This link joins a painting arm's elbow to its rolling forearm. Datum: elbow axis y; x forward, z up. Its weight loads a shoulder 614 mm away.

- Elbow motor: face y −12, pilot 110, four M8 on 145; seal 35×52×7. Reducer: 94 across, seat y −50, nine M8 on 70, O-ring 44×2; 612 N m peak. Its 113 case turns, up to y −55.
- Roll reducer, axis z 200: seat x 221, body 124, input 106, twelve M4 on 116. Its 142 ring turns, up to x 267. Greased from outside.
- Roll motor bracket: y −69, M5 at x 150/186, z 158/242. Its belt, 9 wide at x 108, runs into the barrel.
- Side cover: y −140, M4 (112,267) (196,267.5) (239.5,242) (243,158) (196,111) (94.5,168). Harness tie under it: M4 (114.4,116.6).
- Rear, x 90: cap seat 132, 9 deep, four M4 on 140. At (y,z): 28 socket (−104,135) with four M3 on a 29.4 square, 20 air union (−90,250), duct M4 (−118,165/235).
- Left wire window: plate y 37, M4 (97,30) (174,101) (99,99).
- M16 stops: y −50, radius 88, 8° and 68°.
- Top: 10 kg, M8 at x 137, y ±52, z 284.
- Paint mist; 1,200/year.

Two drives at right angles, a wiring box and low weight ask for one hollow casting. It is A356, sand-cast with cores. Iron of the same shape would weigh 2.7 times as much on the shoulder.

A barrel of 154 mm surrounds the roll axis. Inside it a 12 mm bulkhead carries the roll reducer, and its 108 mm bore lets the 106 mm input through. In front of that the mouth is bored to 145 mm, 1.5 mm clear of the turning ring. The box for motor and plugs opens to the side, so both are reached under one cover. Walls are 7 mm at the neck's sides and 5 to 7 mm round the box. The barrel's is 13 mm, but about 5 mm where box and neck lie against it and 4.5 mm round the mouth. The neck's lower edge and the corner between the barrel and the box's top are solid, some 30 mm thick. The hub under the motor is thicker still: it is cast without a core, up to 59 mm thick, and its bores and screw pocket are cut from the solid. The foundry must feed or chill all three against shrinkage.

At the elbow, the nine reducer screws go in from a pocket under the motor's flange, so the motor hides and seals them. At 612 N m each carries 612 / 0.035 / 9 = 1.9 kN. Grease ports at the barrel's left and top lead into the bulkhead, between the reducer's screws. The seats are milled, from five sides, except those of the window's plate and the two stops, which stay as cast; the plate is bedded in liquid gasket.

The model, in CadQuery:

```python
"""Elbow housing."""

import math
import cadquery as cq


class Round(tuple):
    """An arc (u, v, r) about its own centre; a plain (u, v, r) is a corner with a radius."""


def polar(radius, angle, centre=(0, 0)):
    return centre[0] + radius * math.cos(math.radians(angle)), centre[1] + radius * math.sin(math.radians(angle))


def bolt_circle(d, count, start=0.0, centre=(0, 0)):
    return [polar(d / 2, start + 360 * k / count, centre) for k in range(count)]


def box(u0, u1, v0, v1, r=0):
    return [(u0, v0, r), (u1, v0, r), (u1, v1, r), (u0, v1, r)]


def grid(us, vs):
    return [(u, v) for u in us for v in vs]


ROLL_Z = 200
ROOT_X = 267  # forearm root ahead of the elbow axis
ROLL = (0, ROLL_Z)
CENTRE = (0, 0)
DRAFT = 1.2
STOCK = 3
CUTTER_R = 10
PITCH = {3: 0.5, 4: 0.7, 5: 0.8, 6: 1, 8: 1.25, 10: 1.5, 12: 1.75, 16: 2}
CLEAR = {3: 3.4, 4: 4.5, 5: 5.5, 6: 6.6, 8: 9, 10: 11, 12: 13.5, 16: 18}
SERVO_PCD, SERVO_PILOT = 145, 110
CYCLOID_FLANGE, CYCLOID_BODY, CYCLOID_CARRIER = 133, 113, 94
CARRIER_PCD, CARRIER_SCREW = 70, 8
CARRIER_SCREWS = 9
PILOT_DEPTH = 7
POCKET_DEPTH = 20
CARRIER_DEPTH = 38
CASE_DEPTH = 43
SHROUD_DEPTH = 53
POCKET_D = 104
INPUT_HOLE = 40
CORD, GLAND = 2, 1.6  # O-rings: cord, depth of their glands
CARRIER_RING = 44
SEAL_OUTER, SEAL_WIDTH = 52, 7
PAD_D = 36
STOP_SCREW = 16
STOP_THREAD = 28
ELBOW_FACE = -12
NECK = [Round((0, 0, 80)), (250, 130, 10), (120, 200, 10), (92, 114, 10), (42, 84, 14), (-58, 84, 8)]
NECK_Y, NECK_EDGE, ELBOW_WALL = (-50, 37), 12, 7
NECK_ROOM = [(92, 26, 14), (222, 128, 10), (118, 150, 10), (92, 94, 10)]
MOTOR_RECESS = box(-110, 80, -130, 124, 12)
BARREL_R, BARREL_X = 77, (90, ROOT_X - 2)
BARREL_BORE, BULKHEAD_X, BULKHEAD_BORE, MOUTH_BORE = 128, (209, 221), 108, 145
SIDE_BOX = [(BARREL_X[0], 106, 10), (247, 106, 48), (247, 273, 48), (BARREL_X[0], 273, 16)]
SIDE_BOX_Y, SIDE_BOX_FLOOR = -140, -69
SIDE_OPENING = [(99, 146, 6), (126, 146, 10), (152, 116, 6), (239, 116, 42), (239, 263, 42), (99, 263, 14)]
COVER_SCREWS = [(112, 267), (196, 267.5), (239.5, 242), (243, 158), (196, 111), (94.5, 168)]
ELBOW_COVER = [(BARREL_X[0], 130, 6), (78, 117, 3), (118, 80, 3), (143, 106, 10), (247, 106, 48), (247, 273, 48), (BARREL_X[0], 273, 24)]
SNOUT = (98, 99)
SNOUT_ANGLE = 47
SNOUT_TIE = polar(24, SNOUT_ANGLE, SNOUT)
TOP_PAD = [Round((137, -52, 12)), (151, 0, 90), Round((137, 52, 12)), (123, 0, 90)]
TOP_PAD_Z, TOP_PAD_HOLES = 284, [(137, -52), (137, 52)]
ELBOW_PADS = [polar(88, a) for a in (8, 68)]
NECK_WINDOW = [(104, 42, 8), (160, 94, 8), (104, 94, 8)]
NECK_SCREWS = [(97, 30), (174, 101), (99, 99)]
USER_SOCKET, AIR_PORT = (-104, 135), (-90, 250)
USER_HOLE = 29
USER_PITCH = 29.4
AIR_HOLE = 22
USER_SCREWS = bolt_circle(USER_PITCH * math.sqrt(2), 4, 45, USER_SOCKET)
CAP_PCD = 140
CAP_SPIGOT_H = 3
CAP_SEAT = BARREL_BORE + 4
DUCT_SCREWS = grid((-118,), (ROLL_Z - 35, ROLL_Z + 35))
ROLL_BRACKET_SCREWS = grid((150, 186), (ROLL_Z - 42, ROLL_Z + 42))
ROLL_HOUSING_D = 124
ROLL_HOUSING_PCD = 116
LINER_GUIDE_T = 6
ROLL_GREASE_X, ROLL_WAYS = sum(BULKHEAD_X) / 2, (0, 90)  # inlet and outlet, between the reducer's screws


def plane(side, level):
    """The sketch plane of a side."""
    name = {"X": "YZ", "Y": "XZ", "Z": "XY"}[side[-1]]
    return cq.Plane.named(name, tuple(level if a == side[-1] else 0 for a in "XYZ"))


def way(side):
    return cq.Vector(*(float(a == side[1]) for a in "XYZ")) * (1 if side[0] == "+" else -1)


def seat(side, level, spot=CENTRE):
    """A place on a face, with z looking out of it."""
    flat = plane(side, level)
    return cq.Location(cq.Plane(flat.toWorldCoords(spot), flat.xDir, way(side)))


def arcs(outline, inset=0.0, least=0.0):
    """The outline as arcs (centre, r, start, end) between straight lines, set in by inset; hollow arcs have a negative radius."""
    points = [complex(u, v) for u, v, _ in outline]
    radii = [c[2] if isinstance(c, Round) else 0 for c in outline]
    normals = []
    for a, b, ra, rb in zip(points, points[1:] + points[:1], radii, radii[1:] + radii[:1]):
        slant = (ra - rb) / abs(b - a)
        normals.append((b - a) / abs(b - a) * complex(slant, -math.sqrt(1 - slant * slant)))
    out = []
    for corner, point, before, after in zip(outline, points, normals[-1:] + normals, normals):
        hand = 1 if isinstance(corner, Round) or (after / before).imag > 0 else -1
        r = hand * max(corner[2] - hand * inset, min(least, corner[2])) if corner[2] else 0
        centre = point if isinstance(corner, Round) else point - (r + inset) * (before + after) / (1 + (after / before).real)
        out.append((centre, r, centre + r * before, centre + r * after))
    return out


def sketch(outline, side="Z", level=0.0, inset=0.0):
    """The wire of an outline, on a side's plane."""
    wire = cq.Workplane(plane(side, level))
    if len(outline) == 1:
        u, v, r = outline[0]
        return wire.moveTo(u, v).circle(r - inset).val()
    for k, (centre, r, start, end) in enumerate(arcs(outline, inset, least=1.5)):
        wire = wire.lineTo(start.real, start.imag) if k else wire.moveTo(start.real, start.imag)
        if r:
            middle = centre - 1j * r * (end - start) / abs(end - start)
            wire = wire.threePointArc((middle.real, middle.imag), (end.real, end.imag))
    return wire.close().val()


def prism(outline, side, start, end, draft=0.0, edge=0.0, inset=0.0):
    """An outline drawn out from start to end, narrowing by draft, its far edge rounded."""
    near, height = sketch(outline, side, start, inset), abs(end - start)
    if draft:
        far = sketch(outline, side, end, inset + height * math.tan(math.radians(draft)))
        solid = cq.Solid.makeLoft([near, far], True)
    else:
        along = way(("+" if end > start else "-") + side[-1])
        solid = cq.Solid.extrudeLinear(near, [], along * height)
    body = cq.Workplane(obj=solid)
    if edge:
        body = body.faces((">" if end > start else "<") + side[-1]).edges().fillet(edge)
    return body


def turned(profile):
    """A profile of (diameter, z), turned about z."""
    return cq.Workplane("XZ").polyline([(d / 2, z) for d, z in profile]).close().revolve(360, (0, 0), (0, 1)).val()


def flat(side, level, outline, height):
    return prism(outline, side, level, level + (height + 0.5) * (1 if side[0] == "+" else -1))


def bore(side, level, centre, d, depth, lead=0.5):
    mouth = [(d, -lead), (d + 2 * lead, 0)] if lead else [(d, 0)]
    return [turned([(0, 0), (0, -depth), (d, -depth), *mouth]).moved(seat(side, level, centre))]


def drill(side, level, spots, d, depth):
    return [tool for spot in spots for tool in bore(side, level, spot, d, depth, 0)]


def tap(side, level, spots, d, depth):
    core, drilled = d - PITCH[d], depth + 2.5 * PITCH[d]
    tool = turned([(0, 0), (0, -drilled - 0.18 * core), (core, -drilled), (core, -depth), (d, -depth), (d, 0)])
    return [tool.moved(seat(side, level, spot)) for spot in spots]


def motor_side_cuts():
    """What the casting gets round the elbow axis: motor pilot, screw pocket, seal seat and the seat of the reducer's carrier."""
    pocket, shroud = ELBOW_FACE - POCKET_DEPTH, ELBOW_FACE - SHROUD_DEPTH
    return [
        *bore("+Y", ELBOW_FACE, CENTRE, SERVO_PILOT, PILOT_DEPTH),  # motor pilot
        *bore("+Y", ELBOW_FACE - PILOT_DEPTH, CENTRE, POCKET_D, POCKET_DEPTH - PILOT_DEPTH, 0),  # screw pocket
        *bore("+Y", pocket, CENTRE, SEAL_OUTER, SEAL_WIDTH + 1),  # seal seat
        *bore("+Y", pocket - SEAL_WIDTH - 1, CENTRE, INPUT_HOLE, CARRIER_DEPTH - POCKET_DEPTH - SEAL_WIDTH, 0),  # input hole
        *drill("+Y", pocket, bolt_circle(CARRIER_PCD, CARRIER_SCREWS), CLEAR[CARRIER_SCREW], CARRIER_DEPTH - POCKET_DEPTH),  # carrier screws
        *tap("+Y", ELBOW_FACE, bolt_circle(SERVO_PCD, 4, 45), 8, 16),  # motor screws
        *bore("-Y", shroud, CENTRE, CYCLOID_BODY + 4, SHROUD_DEPTH - CASE_DEPTH + 1, 0),  # case relief
        *bore("-Y", ELBOW_FACE - CASE_DEPTH + 1, CENTRE, CYCLOID_CARRIER, CASE_DEPTH - 1 - CARRIER_DEPTH),  # carrier seat
        *bore("-Y", ELBOW_FACE - CARRIER_DEPTH, CENTRE, CARRIER_RING + 2 * CORD, GLAND, 0),  # O-ring seat
    ]


def elbow_housing_body():
    rear, front = BARREL_X[0] - STOCK, BARREL_X[1] + STOCK
    barrel = turned([(0, rear), (2 * BARREL_R, rear), (2 * BARREL_R, front), (0, front)])
    body = (
        prism(NECK, "Y", 0, NECK_Y[0], DRAFT, 2)
        .union(prism([NECK[0], *((x, z, 20) for x, z, _ in NECK[1:-1])], "Y", 0, NECK_Y[1], DRAFT, NECK_EDGE))
        .union(barrel.moved(seat("+X", 0, ROLL)))
        .union(prism(SIDE_BOX, "Y", 0, SIDE_BOX_Y - STOCK, 1, inset=-2.5))
        .union(prism([*ELBOW_COVER[1:3], (148, 111, 3), (95, 135, 3)], "Y", SIDE_BOX_Y + 8, SIDE_BOX_Y - STOCK, DRAFT))
        .union(prism([(0, 0, CYCLOID_FLANGE / 2)], "Y", NECK_Y[0] + 5, ELBOW_FACE - SHROUD_DEPTH - STOCK, 3))
    )
    for x, z in ELBOW_PADS:
        body = body.union(prism([(x, z, PAD_D / 2 + 2)], "Y", 0, NECK_Y[0], DRAFT))
    body = body.union(prism(box(-10, 10, -112, -70, 5), "Y", 0, NECK_Y[0] + 1, DRAFT, 2))  # zero mark
    return body.union(prism(TOP_PAD, "Z", ROLL_Z + 35, TOP_PAD_Z + 2, 2, inset=-1.5))


def elbow_housing_cores():
    side_room = [(x + 2, z, 10) if x == BARREL_X[0] else (x, z, r) for x, z, r in SIDE_BOX]
    barrel = turned([(0, 60), (BARREL_BORE + 20, 60), (BARREL_BORE + 20, 98), (BARREL_BORE + 9.5, 104), (BARREL_BORE + 9.5, 212), (2 * BARREL_R + 2, 218), (2 * BARREL_R + 2, 280), (0, 280)])
    waist, mouth = BULKHEAD_BORE - 2 * STOCK, MOUTH_BORE - 2 * STOCK
    barrel_core = turned([
        (0, 60), (BARREL_BORE, 60), (BARREL_BORE, BULKHEAD_X[0] - 3), (BARREL_BORE - 2, BULKHEAD_X[0] - 2),
        (waist, BULKHEAD_X[0] - 2), (waist, BULKHEAD_X[1] + 6), (mouth, BULKHEAD_X[1] + 6), (mouth, 295), (0, 295),
    ])
    room = (
        prism(NECK_ROOM, "Y", NECK_Y[0] + ELBOW_WALL, NECK_Y[1] - ELBOW_WALL)
        .union(prism(side_room, "Y", SIDE_BOX_Y + 8, -20, inset=ELBOW_WALL - 2))
        .cut(barrel.moved(seat("+X", 0, ROLL)))
        .cut(prism(box(80, 260, ROLL_Z - 50, ROLL_Z + 80), "Y", SIDE_BOX_FLOOR - 2, 0))
        .union(prism(SIDE_OPENING, "Y", SIDE_BOX_Y + 10, SIDE_BOX_Y - 28))
        .union(prism(box(98, 124, ROLL_Z - 46, ROLL_Z + 46, 5), "Y", SIDE_BOX_FLOOR - 5, -10))
        .union(prism(NECK_WINDOW, "Y", 0, NECK_Y[1] + 25))
        .union(barrel_core.moved(seat("+X", 0, ROLL)))
    )
    return [room, prism(MOTOR_RECESS, "Y", ELBOW_FACE + STOCK, NECK_Y[1] + 20)]


ELBOW_FLATS = [
    flat("+Y", ELBOW_FACE, box(-100, 72, -125, 72, CUTTER_R), 14),  # motor face
    flat("-Y", ELBOW_FACE - SHROUD_DEPTH, [(0, 0, 72)], STOCK),  # shroud
    flat("-Y", SIDE_BOX_Y, box(62, 265, 64, 290, CUTTER_R), 10),  # cover face
    flat("-Y", SIDE_BOX_FLOOR, box(112, 204, ROLL_Z - 53, ROLL_Z + 54, CUTTER_R), 2),  # bracket seat
    flat("+X", BARREL_X[1], [(*ROLL, 84)], 10),  # front face
    flat("-X", BARREL_X[0], box(-130, 95, 114, 295, CUTTER_R), 8),  # rear face
    flat("+Z", TOP_PAD_Z, box(110, 165, -80, 80, CUTTER_R), 8),  # equipment pad
]
ELBOW_HOLES = [
    *motor_side_cuts(),
    *tap("+Y", NECK_Y[1], NECK_SCREWS, 4, 9),  # neck screws
    *tap("-Y", NECK_Y[0], ELBOW_PADS, STOP_SCREW, STOP_THREAD),  # pad screws
    *tap("-Y", SIDE_BOX_Y, COVER_SCREWS, 4, 10),  # cover screws
    *tap("-Y", SIDE_BOX_Y, [SNOUT_TIE], 4, 10),  # snout tie
    *tap("-Y", SIDE_BOX_FLOOR, ROLL_BRACKET_SCREWS, 5, 10),  # bracket screws
    *bore("+X", BARREL_X[1], ROLL, MOUTH_BORE, BARREL_X[1] - BULKHEAD_X[1] - 3),  # mouth
    *bore("+X", BULKHEAD_X[1] + 3, ROLL, ROLL_HOUSING_D, 3),  # reducer seat
    *bore("+X", BULKHEAD_X[1], ROLL, BULKHEAD_BORE, BULKHEAD_X[1] - BULKHEAD_X[0] + 1, 0),  # bulkhead bore
    *drill("+X", BULKHEAD_X[1], bolt_circle(ROLL_HOUSING_PCD, 12, 15, ROLL), CLEAR[4], BULKHEAD_X[1] - BULKHEAD_X[0]),  # reducer screws
    *bore("+X", BULKHEAD_X[0], ROLL, BARREL_BORE - 2, 4, 0),  # screw seat: it looks away from side, and is cut through its bore
    *drill("+X", BULKHEAD_X[1], [polar(ROLL_HOUSING_PCD / 2, a, ROLL) for a in ROLL_WAYS], CLEAR[4], BULKHEAD_X[1] - ROLL_GREASE_X),  # reducer ways
    *bore("-X", BARREL_X[0], ROLL, CAP_SEAT, CAP_SPIGOT_H + LINER_GUIDE_T),  # cap seat
    *tap("-X", BARREL_X[0], bolt_circle(CAP_PCD, 4, 45, ROLL), 4, 8),  # cap screws
    *bore("-X", BARREL_X[0], USER_SOCKET, USER_HOLE, 12, 0),  # user socket
    *tap("-X", BARREL_X[0], USER_SCREWS, 3, 10),  # socket screws
    *bore("-X", BARREL_X[0], AIR_PORT, AIR_HOLE, 12, 0),  # air port
    *tap("-X", BARREL_X[0], DUCT_SCREWS, 4, 10),  # duct screws
    *tap("+Z", TOP_PAD_Z, TOP_PAD_HOLES, 8, 14),  # equipment threads
    *tap("+Y", BARREL_R, [(ROLL_GREASE_X, ROLL_Z)], 6, 17),  # inlet grease
    *tap("+Z", ROLL_Z + BARREL_R, [(ROLL_GREASE_X, 0)], 6, 17),  # outlet grease
]

housing = elbow_housing_body()
for core in elbow_housing_cores():
    housing = housing.cut(core)
for face in ELBOW_FLATS:
    housing = housing.cut(face, clean=False)

result = cq.Workplane(obj=housing.val().cut(*ELBOW_HOLES))
```
